- Lower half of a motor controller's case, on top of a drone's 45 mm arm tube; rain and wash water.
- Datum: the middle of the case's seam, z up, y rearward. The tube's axis lies at z = -35.7.
- Cover: 50 x 136 mm at the seam, with a gasket in its face and M2.5 screws at x ±21, y ±64.
- Boards hang from the cover; screw heads reach z = -8.5.
- A strap under the tube has M3 threads at x ±31.5, y ±28. Each screw pulls with about 670 N.
- Three copper bars leave forward through a rubber grommet at the seam, 34 mm wide and 5.5 mm deep.
- They end on a plastic block that needs a seat at z = -10.4, with M3 screws at x ±19.6, y -73.5 and -84.
- The leads go down into the tube around y = 49. Their plug is 24 x 13 mm. A rubber grommet round the leads fills the slot in the case's floor, with its flange inside.
- 3,000 a year.

Die casting gives tray, ears and horns in one piece, with only holes left to drill and tap. The parting runs along the top of ears and horns.

The tray's floor is 1.8 mm thick, with its inside at z = -11.2, 2.7 mm below the screw heads. The strap's pull would bend so thin a floor, so each pair of ears is one beam, 11 x 5.6 mm at the ears and hollowed where it crosses the tube. Outside the wall a screw has a lever of 6.3 mm: 670 N × 6.3 mm / 57 mm³ = 74 MPa, about half of the alloy's yield. Under each beam a saddle, 42 x 7 mm, is hollowed to the tube's radius, so the load goes straight into the tube. Between wall and saddle, though, the lever is 10.5 mm, and under a plain floor the beam would be only 4.8 mm deep: 670 N × 10.5 mm / 42 mm³ = 168 MPa, over the yield of about 160 MPa. The floor beside it would take a part, but no reserve would be left. So the floor has a rib over each beam, from wall to wall, 10 mm wide and 1.5 mm high. The beam is then 6.3 mm deep there: 670 N × 10.5 mm / 66 mm³ = 107 MPa, two thirds of the yield. The ribs' tops stay 1.2 mm below the screw heads, and the rear rib ends 2 mm short of the slot, which leaves room for the grommet's flange.

Two horns reach forward to y = -88 and carry the terminal block. The front wall is notched from the seam, so the bars can be laid in from above. A 20 x 28 mm slot in the floor passes the plug.

CAD program (CadQuery, mm):

```python
"""Controller base."""

from math import radians, tan
import cadquery as cq

TUBE_Z = 33                       # heights of the tube's axis and of the seam (ESC_Z) over one common level; the tube runs along +y
ESC_Z = 68.7
DRAFT = 1.5
CLEAR = {2.5: 2.9, 3: 3.4, 4: 4.5, 5: 5.5, 6: 6.6}
PITCH = {2.5: 0.45, 3: 0.5, 5: 0.8, 6: 1}
TUBE_D = 45
ESC_W, ESC_L, ESC_CORNER, ESC_WALL, ESC_DRAFT = 50, 136, 4, 3.2, 1
ESC_BOTTOM = -13
ESC_FLOOR = -11.2
ESC_SCREWS = [(x, y) for x in (-21, 21) for y in (-64, 64)]
ROOM_CHAMFER = 9
EAR_X, EAR_Y, EAR_W, EAR_REACH, EAR_TOP, EAR_UNDER = 31.5, 28, 11, 36, -10.4, -16
EARS = [(x, y) for x in (-EAR_X, EAR_X) for y in (-EAR_Y, EAR_Y)]
SADDLE_X, SADDLE_W, SADDLE_UNDER = 21, 7, -21
FLOOR_RIB_X, FLOOR_RIB_W, FLOOR_RIB_H, FLOOR_RIB_SUNK = 23, 10, 1.5, 0.5   # the ribs' ends and feet are sunk in walls and floor
ESC_TUBE_Z = TUBE_Z - ESC_Z
GLAND_Y, GLAND, GLAND_CORNER = 49, (20, 28), 5   # the supply plug passes this slot, and the tube's
NOTCH_W, NOTCH_DEPTH, NOTCH_L, NOTCH_DRAFT = 34, 5.5, 7, 5
HORN_X, HORN_W, HORN_FRONT, BLOCK_SCREW_Y, HOOD_SCREW_Y = 19.6, 7, -88, -73.5, -84
BLOCK_SCREWS, HOOD_SCREWS = [[(side * HORN_X, y) for side in (-1, 1)] for y in (BLOCK_SCREW_Y, HOOD_SCREW_Y)]


def lean(height, angle=DRAFT):
    return height * tan(radians(angle))


def level(z):
    return cq.Workplane("XY", origin=(0, 0, z))


def drafted(sketch, z, amount, angle=DRAFT):
    """An extrusion that narrows away from its sketch (widens, if the angle is negative)."""
    return level(z).placeSketch(sketch).extrude(amount, taper=angle)


def rounded(width, length, radius, places=((0, 0),)):
    """Rectangles with rounded corners, centred on the given places."""
    return cq.Sketch().push(list(places)).rect(width, length).reset().vertices().fillet(radius)


def tapped(d, thread, spare=2):
    """A blind tapped hole: the thread at its major diameter, and the tap drill beyond it."""
    core = (d - PITCH[d]) / 2
    return (
        cq.Workplane("XZ")
        .polyline([
            (0, 0), (d / 2, 0), (d / 2, -thread), (core, -thread),
            (core, -thread - spare), (0, -thread - spare - lean(core, 20)),
        ])
        .close()
        .revolve(360, (0, 0, 0), (0, 1, 0))
    )


def room():
    """The room inside; its corners are cut off to pass the housing's screws."""
    outline = (
        cq.Sketch()
        .rect(ESC_W - 2 * ESC_WALL, ESC_L - 2 * ESC_WALL)
        .vertices().chamfer(ROOM_CHAMFER)
        .reset()
        .vertices().fillet(3)
    )
    return drafted(outline, 0, ESC_FLOOR, ESC_DRAFT).faces("<Z").edges().fillet(0.5)


def case_outline(z):
    grow = lean(-z, ESC_DRAFT)
    return rounded(ESC_W + 2 * grow, ESC_L + 2 * grow, ESC_CORNER + grow)


def notch(length):
    """The notch in the base's seam, from the front wall inward."""
    top, bottom = NOTCH_W / 2, NOTCH_W / 2 - lean(NOTCH_DEPTH, NOTCH_DRAFT)
    return (
        cq.Workplane("XZ")
        .polyline([(-bottom, -NOTCH_DEPTH), (bottom, -NOTCH_DEPTH), (top, 0), (-top, 0)])
        .close()
        .extrude(-length)
        .edges("|Y").edges("<Z").fillet(1.5)
    )


def esc_base_casting():
    beams = [(0, -EAR_Y), (0, EAR_Y)]
    base = drafted(case_outline(EAR_TOP), EAR_TOP, -EAR_TOP, ESC_DRAFT)
    base = base.union(drafted(case_outline(EAR_TOP), EAR_TOP, ESC_BOTTOM - EAR_TOP, 2))

    # each pair of ears is one beam, which takes the strap's pull under the floor to its saddle
    ears = rounded(2 * EAR_REACH, EAR_W, 3.5, beams)
    base = base.union(drafted(ears, EAR_TOP, EAR_UNDER - EAR_TOP, 2))

    # two horns carry the terminal block
    horn_l = -HORN_FRONT - ESC_L / 2 + 5
    horns = rounded(HORN_W, horn_l, 2.5, [(x, HORN_FRONT + horn_l / 2) for x in (-HORN_X, HORN_X)])
    base = base.union(drafted(horns, EAR_TOP, EAR_UNDER - EAR_TOP, 2))

    saddles = rounded(2 * SADDLE_X, SADDLE_W, 1.5, beams)
    base = base.union(drafted(saddles, ESC_BOTTOM, SADDLE_UNDER - ESC_BOTTOM, 2))

    tube = cq.Workplane("XZ", origin=(0, 0, ESC_TUBE_Z)).circle(TUBE_D / 2).extrude(ESC_L, both=True)
    base = base.cut(tube).cut(room())

    # they deepen the beams between wall and saddle
    ribs = cq.Sketch().push(beams).rect(2 * FLOOR_RIB_X, FLOOR_RIB_W).reset()
    base = base.union(drafted(ribs, ESC_FLOOR - FLOOR_RIB_SUNK, FLOOR_RIB_SUNK + FLOOR_RIB_H))

    base = base.cut(notch(NOTCH_L + 3).translate((0, -ESC_L / 2 - 1, 0)))
    gland = rounded(*GLAND, GLAND_CORNER, [(0, GLAND_Y)])
    return base.cut(drafted(gland, ESC_BOTTOM, ESC_FLOOR - ESC_BOTTOM, -2))


CASE_THREAD = 8

base = esc_base_casting()
for x, y in ESC_SCREWS:
    base = base.cut(tapped(2.5, CASE_THREAD).translate((x, y, 0)))
for d, places in ((CLEAR[3], EARS), (3, BLOCK_SCREWS + HOOD_SCREWS)):
    base = base.cut(level(EAR_TOP).pushPoints(places).circle(d / 2).extrude(-6))

result = base
```
